Behind a dark tinted window at the front of a robot, a green lamp and an infrared distance sensor look out one above the other. One part holds both.

- It stands on a flat base plate with two M4 threads, 40 mm apart and 17 mm behind the part's front face.
- Lamp board: 50 × 18 mm, two M3 screws 27 mm apart, centre 56 mm above the plate. Its bare back may lie on metal and needs cooling.
- Sensor: two M3 screws 37 mm apart, centre 83 mm above the plate; body 29.5 × 13 mm. It must look out level.
- Only the lamp and the sensor may be noticed through the window.
- Both are fitted from the front, with no access for a nut behind.
- 450 a year, in a dry interior.

Two devices at fixed heights over a flat plate call for a plain angle. It is laser-cut from 3.04 mm aluminium and bent once, with a 4 mm inside radius. The same sheet draws heat from the lamp board, which lies flat against it.

The upright is 54 mm wide, 2 mm past the board on each side. It is 94 mm high, which carries it above the sensor's screws and body. The foot runs 26 mm back and has two 4.5 mm holes for the plate's threads.

No nut can be held behind, so the four M3 holes are tapped straight into the sheet. At 0.5 mm pitch, 3.04 mm gives six turns, plenty for parts of a few grams.

Free corners are rounded 3 mm and the edges are tumbled, since leads run past them. Black anodising keeps bright metal from showing behind the tinted window.

The model, in FreeCAD:

```python
"""Lamp bracket."""

import math
import FreeCAD as App
import Part
from FreeCAD import Vector

CLEAR = {2: 2.4, 3: 3.4, 4: 4.5, 5: 5.5, 6: 6.6}  # clearance holes for screws
WALL = 3
BRACKET_T, BRACKET_BEND, BRACKET_FOOT = 3.04, 4, 26
FOOT_HOLES = [(x, 17) for x in (-20, 20)]
LAMP_BRACKET, LAMP_UP, RANGER_UP = (54, 94), 56, 83
RANGER_HOLES = [(-18.5, 0), (18.5, 0)]
LAMP_BOARD = ((50, 18), [(-13.5, 0), (13.5, 0)], {"in": (-21.5, 0), "out": (21.5, 0)})


def strip(height, foot, thickness, bend, x):
    """The section of a sheet bent from the upright into the foot."""
    centre = bend + thickness
    outer = centre - centre * math.sqrt(0.5)
    inner = centre - bend * math.sqrt(0.5)
    edges = [
        Part.LineSegment(Vector(x, 0, height), Vector(x, 0, centre)),
        Part.Arc(Vector(x, 0, centre), Vector(x, outer, outer), Vector(x, centre, 0)),
        Part.LineSegment(Vector(x, centre, 0), Vector(x, foot, 0)),
        Part.LineSegment(Vector(x, foot, 0), Vector(x, foot, thickness)),
        Part.LineSegment(Vector(x, foot, thickness), Vector(x, centre, thickness)),
        Part.Arc(Vector(x, centre, thickness), Vector(x, inner, inner), Vector(x, thickness, centre)),
        Part.LineSegment(Vector(x, thickness, centre), Vector(x, thickness, height)),
        Part.LineSegment(Vector(x, thickness, height), Vector(x, 0, height)),
    ]
    return Part.Face(Part.Wire([edge.toShape() for edge in edges]))


def bores(places, diameter, axis, depth=4 * WALL):
    """Cutters for holes, each centred on its place."""
    return [Part.makeCylinder(diameter / 2, depth, place - axis * (depth / 2), axis) for place in places]


def raised(holes, x, up):
    return [(x + u, up + v) for u, v in holes]


size = LAMP_BRACKET
foot_holes = FOOT_HOLES
holes = {3: raised(LAMP_BOARD[1], 0, LAMP_UP) + raised(RANGER_HOLES, 0, RANGER_UP)}
thickness = BRACKET_T
bend = BRACKET_BEND
foot = BRACKET_FOOT
foot_d = CLEAR[4]

width, height = size
bracket = strip(height, foot, thickness, bend, -width / 2).extrude(Vector(width, 0, 0))

# outer corners of the upright and of the foot
corners = []
for edge in bracket.Edges:
    at = edge.CenterOfMass
    if abs(abs(at.x) - width / 2) < 1e-4 and (abs(at.z - height) < 1e-4 or abs(at.y - foot) < 1e-4):
        corners.append(edge)
bracket = bracket.makeFillet(3, corners)

cutters = bores([Vector(x, y, 0) for x, y in foot_holes], foot_d, Vector(0, 0, 1))
for diameter, places in holes.items():
    cutters += bores([Vector(x, 0, up) for x, up in places], diameter, Vector(0, 1, 0))

result = bracket.cut(cutters)
Part.show(result)
```
